Design the lower half of the handle of an electric screwdriver, split in the plane through its axis. Stations are in mm from the tip; y is sideways.

- From 47 to 53.5 it surrounds a 30 mm steel collar with M2 threads at 50.6, 45° below the seam.
- Behind that: a 28.6 mm tube to 113.8 and a 22 mm motor to 176.6.
- On the seam, toward −y: a toggle at 189.5 (6 mm bush, body behind y −14.55, lever tip at −23.35, to be guarded) and an 11.4 mm lens at 203.3, with a 12.6 mm square flange from y −14.4 to −13.2.
- A 24 mm wide board, 177.5 to 204, y −4.85 to −3.25.
- A 15 mm connector neck with 13.6 mm flats, through the end at 215.
- The upper half brings 4.4 mm screw bosses at (180.5, −10) and (205, 8.5), and tongues 14.5 to 15.3 from the axis, 1.2 high, from 61 to 148 toward −y and from 61 to 183 toward +y.
- A wire bail hooks into a 2 mm hole in each half at 209, midway between the seams.

Grip: 38 mm at most. It passes 30 N and 0.6 N m to the collar and must drain static. 1,000 a year.

The guard, channel and inner ribs would be slow to mill, so I mould the half in plating-grade ABS and chrome it; the plating drains static through the collar screws. The wall is 2 mm. With 0.2 mm round the tube, that gives a 33 mm grip.

Toggle, lens and connector all sit on the seam, so their openings are half-holes that leave the mould with the part. Most faces along the pull have about 0.6° of draft. This half's side wall of the guard ends about 23.5 mm from the axis, just beyond the lever's tip. Two flats in the end wall keep the connector from turning.

Ribs at 125 and 160 hold the motor with 0.1 mm of play, and slots take the board. Steps inside the wall, with 0.2 mm of play, receive the tongues. Two 4.6 mm wells let screws reach the upper half's bosses. The collar screws' seats lie at 45° to the pull, so they are cut after moulding and before plating.

The model, in FreeCAD:

```python
"""Lower shell."""

import math
import FreeCAD as App
import Part
from FreeCAD import Vector

COLLAR_D = 30
OUTPUT_PLATE_T = 4.6
FIRST_PLATE_T = 3.8
WIDE_FACE = 6
NARROW_FACE = 4
END_PLAY = 0.1
WASHER_T = 0.3
X_OUTPUT_PLATE = 71
X_WIDE = X_OUTPUT_PLATE + OUTPUT_PLATE_T + END_PLAY
X_FIRST_PLATE = X_WIDE + WIDE_FACE + WASHER_T + 4 * END_PLAY
X_NARROW = X_FIRST_PLATE + FIRST_PLATE_T + END_PLAY
X_FLOOR = X_NARROW + NARROW_FACE + WASHER_T + 3 * END_PLAY
FLOOR_T = 3.2
GAUGE_TUBE_L = 9
FLANGE_T = 4
X_GAUGE_TUBE = X_FLOOR + FLOOR_T
X_FLANGE = X_GAUGE_TUBE + GAUGE_TUBE_L
X_FLANGE_END = X_FLANGE + FLANGE_T
LEAD_SLOT_W = 3
MOTOR_D = 22
MOTOR_L = 65
HEAT_GAP = 0.5
MOTOR_PLATE_T = 4
X_MOTOR_PLATE = X_FLANGE_END + HEAT_GAP
X_MOTOR = X_MOTOR_PLATE + MOTOR_PLATE_T
X_MOTOR_END = X_MOTOR + MOTOR_L
M2_CLEAR = 2.2
WALL, DRAFT = 2, 0.6
RIM_D, GRIP_D, PANEL_D, BACK_D = 36, 33, 32.9, 30.5
X_RIM, X_FLARE, X_GRIP, X_TAPER, X_BACK, X_END, X_HOOD_END = 47, 55, 59.5, 185, 200, 215, 221
X_RIM_SCREWS = 50.6
RIM_SCREW_ANGLES = (45, 135, 225, 315)
RIM_SEAT_R = 16.4
RIM_POCKET_D = 4.3
X_FLUTE, X_FLUTE_END, FLUTES, FLUTE_W, FLUTE_DEPTH, FLUTE_R = 67, 145, 12, 3, 0.23, 6.8
X_GROOVE, GROOVES, GROOVE_PITCH, GROOVE_W, GROOVE_DEPTH, PANEL_HALF, PANEL_ARC = 157.5, 16, 2.5, 0.8, 0.35, 12, 100
X_GUARD, X_RAMP_END, X_GUARD_END, GUARD_WALL, GUARD_BLEND = 150, 160, 212, 1.7, 1.5
GUARD_TOP, GUARD_HALF, GUARD_LEAN = 23.6, 8.3, 5  # height over the centreline, half width at the top, lean of the walls
FLOOR_Y, CHANNEL_HALF = 16.6, 6
TROUGH_HALF = 6.5  # room behind the channel floor
HOOD_Y = 10
X_BAIL, BAIL_D = 209, 2  # holes for a wire bail
LIP_W, LIP_H, LIP_PLAY, RIM_PLAY = 0.8, 1.2, 0.2, 0.1
LIPS = ((-1, 61, 148), (1, 61, 183))  # side, from, to
X_CRADLES, CRADLE_PLAY = (125, 160), 0.1  # ribs round the motor
SHELL_SCREWS = ((180.5, -10), (205, 8.5))
SCREW_WELL_D = 4.6
WELL_WALL = 1.1
SCREW_CLEAR = 2.4
X_TOGGLE = 189.5
TOGGLE_HOLE = 6.2
TOGGLE_CASE = (9, 7, 9.7)
X_LENS = 203.3
LENS_D = 11.4
LENS_FLANGE_T = 1.2
LENS_PLAY = 0.2
X_BOARD = 177.5
BOARD_W = 24
BOARD_T = 1.6
TOGGLE_SEAT = FLOOR_Y - WALL - 0.05
BOARD_Y = -TOGGLE_SEAT + TOGGLE_CASE[2] + BOARD_T  # its underside, which faces away from the channel
X_BOARD_RIBS, BOARD_RIB_FROM, BOARD_PLAY = (186.5, 202.5), 9.8, 0.3
NECK_D = 15
NECK_AF = 13.6
NECK_PLAY = 0.3
X_END_INSIDE = X_END - WALL

ORIGIN = Vector(0, 0, 0)
AXIS_X = Vector(1, 0, 0)
AXIS_Z = Vector(0, 0, 1)


def drafted_block(x0, x1, y0, y1, z0, z1, draft=DRAFT):
    """A block with the given sizes at z0, which narrows toward z1, or widens if the draft is negative."""
    y0, y1 = min(y0, y1), max(y0, y1)
    inset = (z1 - z0) * math.tan(math.radians(draft))
    # a wedge narrows along y, so it is stood up
    wedge = Part.makeWedge(x0, z0, -y1, -y1 + inset, x0 + inset, x1, z1, -y0, -y0 - inset, x1 - inset)
    return wedge.rotated(ORIGIN, AXIS_X, 90)


def polygon_face(points):
    """A face in the XY plane from (x, y) corners."""
    corners = [Vector(x, y, 0) for x, y in points]
    return Part.Face(Part.makePolygon(corners + corners[:1]))


def rounded_face(corners):
    """A face in the XY plane from (x, y, corner radius), the first corner sharp."""
    points = [Vector(x, y, 0) for x, y, _ in corners]
    edges = []
    start = points[0]
    for i in range(1, len(points)):
        p, radius = points[i], corners[i][2]
        if radius == 0:
            edges.append(Part.LineSegment(start, p).toShape())
            start = p
            continue
        back = (points[i - 1] - p).normalize()
        ahead = (points[(i + 1) % len(points)] - p).normalize()
        half = back.getAngle(ahead) / 2
        first = p + back * (radius / math.tan(half))
        last = p + ahead * (radius / math.tan(half))
        middle = p + (back + ahead).normalize() * (radius / math.sin(half) - radius)
        edges.append(Part.LineSegment(start, first).toShape())
        edges.append(Part.Arc(first, middle, last).toShape())
        start = last
    edges.append(Part.LineSegment(start, points[0]).toShape())
    return Part.Face(Part.Wire(edges))


def half_round(profile):
    """The upper half of a round body along x, from (diameter, station)."""
    face = polygon_face([(profile[0][1], 0), *[(x, d / 2) for d, x in profile], (profile[-1][1], 0)])
    return face.revolve(ORIGIN, AXIS_X, 180)


def leaning(y, z, lean):
    """The space above a plane along x through (y, z) that rises toward +y."""
    space = Part.makeBox(400, 200, 100, Vector(0, -100, 0))
    return space.rotated(ORIGIN, AXIS_X, lean).translated(Vector(0, y, z))


def guard():
    """The switch guard before its channel is sunk: a ramp in front, rounded edges."""
    block = drafted_block(X_GUARD, X_GUARD_END, -GUARD_TOP, -5, 0, 2 * GUARD_HALF)
    slope = math.degrees(math.atan2(FLOOR_Y + 0.4 - GUARD_TOP, X_RAMP_END - X_GUARD))
    behind_ramp = drafted_block(-50, 100, 0, 100, 0, 2 * GUARD_HALF + 1)
    behind_ramp = behind_ramp.rotated(ORIGIN, AXIS_Z, slope).translated(Vector(X_RAMP_END, -GUARD_TOP, 0))
    block = block.common(behind_ramp)
    block = block.makeFillet(1.2, [e for e in block.Edges
                                   if e.CenterOfMass.y < -FLOOR_Y and 1 < e.CenterOfMass.z < 2 * GUARD_HALF - 1])
    block = block.cut(leaning(-GUARD_TOP, GUARD_HALF, GUARD_LEAN))
    return block.makeFillet(0.8, [e for e in block.Edges
                                  if e.BoundBox.ZMin > GUARD_HALF - 1 and e.CenterOfMass.y < -6])


def flute():
    """The cutter of one flute, along x."""
    run_out = FLUTE_W / 2
    x0, x1 = X_FLUTE + run_out, X_FLUTE_END - run_out
    r, s = FLUTE_R, FLUTE_R * math.sqrt(0.5)
    outline = Part.Wire([
        Part.Arc(Vector(x0 - r, 0, 0), Vector(x0 - s, s, 0), Vector(x0, r, 0)).toShape(),
        Part.LineSegment(Vector(x0, r, 0), Vector(x1, r, 0)).toShape(),
        Part.Arc(Vector(x1, r, 0), Vector(x1 + s, s, 0), Vector(x1 + r, 0, 0)).toShape(),
        Part.LineSegment(Vector(x1 + r, 0, 0), Vector(x0 - r, 0, 0)).toShape(),
    ])
    return Part.Face(outline).revolve(ORIGIN, AXIS_X, 360)


def shell_skin():
    """The outside of one half, as a solid."""
    rim, grip, back = RIM_D / 2, GRIP_D / 2, BACK_D / 2
    # keeps the grip's diameter where the flanks taper
    panel = half_round([(PANEL_D, X_TAPER), (PANEL_D, X_BACK - 0.6), (BACK_D - 0.4, X_BACK + 0.6)])
    panel = panel.common(drafted_block(X_TAPER - 5, X_END, -PANEL_HALF - 1, PANEL_HALF + 1, 0, rim, 5))
    hood = half_round([(BACK_D, X_END - 1), (BACK_D, X_HOOD_END - 0.6), (BACK_D - 1.2, X_HOOD_END)])
    hood = hood.common(drafted_block(X_BACK, X_HOOD_END, -GRIP_D, -HOOD_Y, 0, rim))

    outline = rounded_face([(X_RIM, 0, 0), (X_RIM, rim, 0.8), (X_FLARE, rim, 4), (X_GRIP, grip, 8), (X_GUARD - 3, grip, 0),
                            (X_TAPER, PANEL_D / 2, 4), (X_BACK, back, 10), (X_END, back, 0.8), (X_END, 0, 0)])
    body = outline.revolve(ORIGIN, AXIS_X, 180)
    body = body.common(drafted_block(X_RIM + 0.02, X_END - 0.02, -RIM_D, RIM_D, 0, RIM_D))  # draft on both ends
    block = guard()
    skin = body.fuse(block).removeSplitter()
    # the edges where the guard meets the body
    seam = [e for e in skin.Edges if e.CenterOfMass.z > 0.1
            and all(v.distToShape(s)[0] < 0.001 for v in e.Vertexes for s in (body, block))]
    skin = skin.makeFillet(GUARD_BLEND, seam)
    skin = skin.fuse([panel, hood]).removeSplitter()

    cutter = flute().translated(Vector(0, grip + FLUTE_R - FLUTE_DEPTH, 0))
    skin = skin.cut([cutter.rotated(ORIGIN, AXIS_X, 360 * (k + 0.5) / FLUTES) for k in range(FLUTES // 2)])

    bottom = PANEL_D / 2 - GROOVE_DEPTH
    groove = polygon_face([(X_GROOVE, bottom), (X_GROOVE + GROOVE_W, bottom + 2 * GROOVE_DEPTH),
                           (X_GROOVE - GROOVE_W, bottom + 2 * GROOVE_DEPTH)])
    groove = groove.revolve(ORIGIN, AXIS_X, PANEL_ARC).rotated(ORIGIN, AXIS_X, 90 - PANEL_ARC / 2)
    return skin.cut([groove.translated(Vector(k * GROOVE_PITCH, 0, 0)) for k in range(GROOVES)])


def post(x, y, z, d, length, draft=DRAFT):
    """A round boss or pin with diameter d at z, which narrows upward, or widens if the draft is negative."""
    return Part.makeCone(d / 2, d / 2 - length * math.tan(math.radians(draft)), length, Vector(x, y, z))


def shell_room():
    """What both halves leave hollow: the inside, the channel and the openings on the seam, less their ribs."""
    inner, back, top = GRIP_D - 2 * WALL, BACK_D - 2 * WALL, RIM_D / 2
    channel = drafted_block(X_GUARD - 2, X_GUARD_END - GUARD_WALL, -GUARD_TOP - 2, -FLOOR_Y, 0, GUARD_HALF)
    channel = channel.cut(leaning(-FLOOR_Y, CHANNEL_HALF, -GUARD_LEAN))
    # keeps the wall even
    under_panel = half_round([(inner, X_TAPER), (inner - 0.2, X_BACK - WALL), (back - 0.4, X_BACK)])
    under_panel = under_panel.common(drafted_block(X_TAPER - 5, X_END, 1 - PANEL_HALF, PANEL_HALF - 1, 0, top, 5))
    under_hood = half_round([(back, X_END - 1), (back, X_HOOD_END + 1)])
    under_hood = under_hood.common(drafted_block(X_END, X_HOOD_END + 2, -GRIP_D, 1 - HOOD_Y, 0, top))
    # two flats keep the connector from turning
    neck = half_round([(NECK_D + NECK_PLAY, X_END_INSIDE - 1), (NECK_D + NECK_PLAY, X_END + 1)])
    neck = neck.common(drafted_block(X_BACK, X_HOOD_END, -(NECK_AF + NECK_PLAY) / 2, (NECK_AF + NECK_PLAY) / 2, 0, top))

    # gap for leads along the motor, which run in the upper half
    lead_gap = drafted_block(X_MOTOR, X_MOTOR_END, -LEAD_SLOT_W, LEAD_SLOT_W, 0, inner / 2 - 1, 3)
    cradles = []
    for x in X_CRADLES:
        r = MOTOR_D / 2 + CRADLE_PLAY
        rib = polygon_face([(x - 0.5, r), (x + 0.5, r), (x + 0.9, r + 5), (x - 0.9, r + 5)])
        cradles.append(rib.revolve(ORIGIN, AXIS_X, 180).cut(lead_gap))

    board = drafted_block(X_BOARD, X_END, BOARD_Y - BOARD_T - BOARD_PLAY, BOARD_Y + BOARD_PLAY, 0, BOARD_W / 2 + BOARD_PLAY, 0.5)
    board_ribs = []
    for x in X_BOARD_RIBS:
        rib = drafted_block(x - 0.55, x + 0.55, BOARD_Y - BOARD_T - 2, BOARD_Y + 2, BOARD_RIB_FROM, top, -1)
        board_ribs.append(rib.cut(board))

    lens_rib = WALL + LENS_FLANGE_T + 2 * LENS_PLAY - FLOOR_Y
    room = half_round([(COLLAR_D + RIM_PLAY, X_RIM - 1), (COLLAR_D + RIM_PLAY, X_FLARE), (inner, X_GRIP - 1),
                       (inner, X_TAPER), (back, X_BACK), (back, X_END)])
    room = room.common(drafted_block(0, X_END_INSIDE, -RIM_D, RIM_D, 0, RIM_D))
    trough = drafted_block(X_GUARD + WALL, X_GUARD_END - GUARD_WALL, WALL - FLOOR_Y, 0, 0, TROUGH_HALF)
    room = room.fuse(trough).removeSplitter()
    room = room.fuse([channel, under_panel, under_hood, neck]).removeSplitter()
    y = -(FLOOR_Y - WALL - 0.5)
    toggle_hole = Part.makeCylinder(TOGGLE_HOLE / 2, WALL + 1, Vector(X_TOGGLE, y, 0), Vector(0, -1, 0))
    lens_hole = Part.makeCylinder(LENS_D / 2 + LENS_PLAY, WALL + 1, Vector(X_LENS, y, 0), Vector(0, -1, 0))
    room = room.fuse([toggle_hole, lens_hole]).removeSplitter()
    room = room.cut(cradles + board_ribs)
    # holds the lens's flange
    return room.cut(drafted_block(X_LENS - 4, X_LENS + 4, lens_rib + 0.05, lens_rib + 1.15, 3.8, top, -DRAFT))


def lip(side, start, end, play):
    """The tongue along one seam, inside the wall."""
    inner = GRIP_D / 2 - WALL
    return drafted_block(start - play, end + play, side * (inner - 0.5 * bool(play)), side * (inner + LIP_W + play), 0, LIP_H + play)


def bail_hole():
    return post(X_BAIL, 0, BACK_D / 2 - WALL - 1, BAIL_D - 0.1, WALL + 2, -1)


def tie_rib(x, y, foot):
    """Ties a screw boss to the side wall."""
    return drafted_block(x - 0.5, x + 0.5, y, math.copysign(GRIP_D / 2 - 1, y), foot, RIM_D / 2, -DRAFT)


def lower_outside():
    """The lower half's outside with the openings that are moulded from outside, dome up as it lies in the mould."""
    outside = shell_skin().cut(bail_hole())
    for x, y in SHELL_SCREWS:
        outside = outside.cut([post(x, y, WALL, SCREW_WELL_D, RIM_D / 2, -DRAFT), post(x, y, 0, SCREW_CLEAR, WALL, -1)])
    return outside


def lower_moulding():
    """Dome up, as it lies in the mould."""
    room = shell_room()
    for x, y in SHELL_SCREWS:
        room = room.cut([post(x, y, 0, SCREW_WELL_D + 2 * WELL_WALL, RIM_D / 2, -DRAFT), tie_rib(x, y, 2)])
    room = room.fuse([lip(*seam, LIP_PLAY) for seam in LIPS]).removeSplitter()
    return lower_outside().cut(room)


def rim_holes(angles):
    holes = []
    for a in angles:
        out = Vector(0, math.cos(math.radians(a)), math.sin(math.radians(a)))
        seat = Vector(X_RIM_SCREWS, 0, 0) + out * RIM_SEAT_R
        holes.append(Part.makeCylinder(RIM_POCKET_D / 2, WALL, seat, out))
        holes.append(Part.makeCylinder(M2_CLEAR / 2, WALL, seat, out * -1))
    return holes


shell = lower_moulding().mirror(ORIGIN, AXIS_Z)
shell = shell.cut(rim_holes(RIM_SCREW_ANGLES[2:]))

result = shell.removeSplitter()
Part.show(result)
```
